- Holds the floor and top plates of a quadcopter 28 mm apart.
- Both plates are 2 mm phenolic laminate with 3.2 mm holes. An M3 x 8 button screw enters from each end and clamps with about 500 N.
- Room: at the nose, the edge of an upright plate runs the full height, 3.5 mm from the post's axis.
- Load: 16 N of compression from the battery at full thrust, plus knocks in a crash.
- The owner takes the top screws out often.
- 12,000 a year; outdoor use in dry weather.

The working load is small, so the screws and the soft plates decide the shape. I turn the post from 6061-T6 bar, tap it M3 at both ends and anodise it.

The ends are 6 mm across, which keeps 0.5 mm from the upright plate. With a 0.2 mm bevel they bear on the laminate over 16.6 mm², so 500 N presses with 30 MPa. A 5 mm end would have about half that area. Between the ends the post narrows to 5 mm to save mass, with a 1 mm long taper at each step.

An M3 x 8 screw reaches 6 mm into the post. The thread is 8 mm deep in a 10 mm drilling, so the screw clamps the plate before it runs out of thread. Solid metal remains between the two drillings.

The part in build123d (millimetres):

```python
"""Standoff."""

from build123d import *

STANDOFF_L, STANDOFF_D, STANDOFF_END_D, STANDOFF_END_L = 28, 5, 6, 3.5
STANDOFF_TAP, STANDOFF_DRILL = 8, 10


def lathe_section(points):
    """A half section (radius, height), to be revolved about z."""
    with BuildSketch(Plane.XZ, mode=Mode.PRIVATE) as sketch:
        Polygon(*points, align=None)
    return sketch.sketch


def drilled(d, depth, z=0, way=1):
    """The half section of a drilled hole that enters at height z."""
    return lathe_section([(0, z), (d / 2, z), (d / 2, z + way * depth), (0, z + way * (depth + 0.3 * d))])


big, small, step = STANDOFF_END_D / 2, STANDOFF_D / 2, (STANDOFF_END_D - STANDOFF_D) / 2
lower = [(0, 0), (big - 0.2, 0), (big, 0.2), (big, STANDOFF_END_L), (small, STANDOFF_END_L + 2 * step)]
with BuildPart() as post:
    revolve(lathe_section(lower + [(r, STANDOFF_L - z) for r, z in reversed(lower)]), Axis.Z)
    for z, way in ((0, 1), (STANDOFF_L, -1)):
        revolve(drilled(2.5, STANDOFF_DRILL, z, way), Axis.Z, mode=Mode.SUBTRACT)
        with Locations((0, 0, z)):
            Cylinder(3 / 2, 2 * STANDOFF_TAP, mode=Mode.SUBTRACT)

result = post.part
```
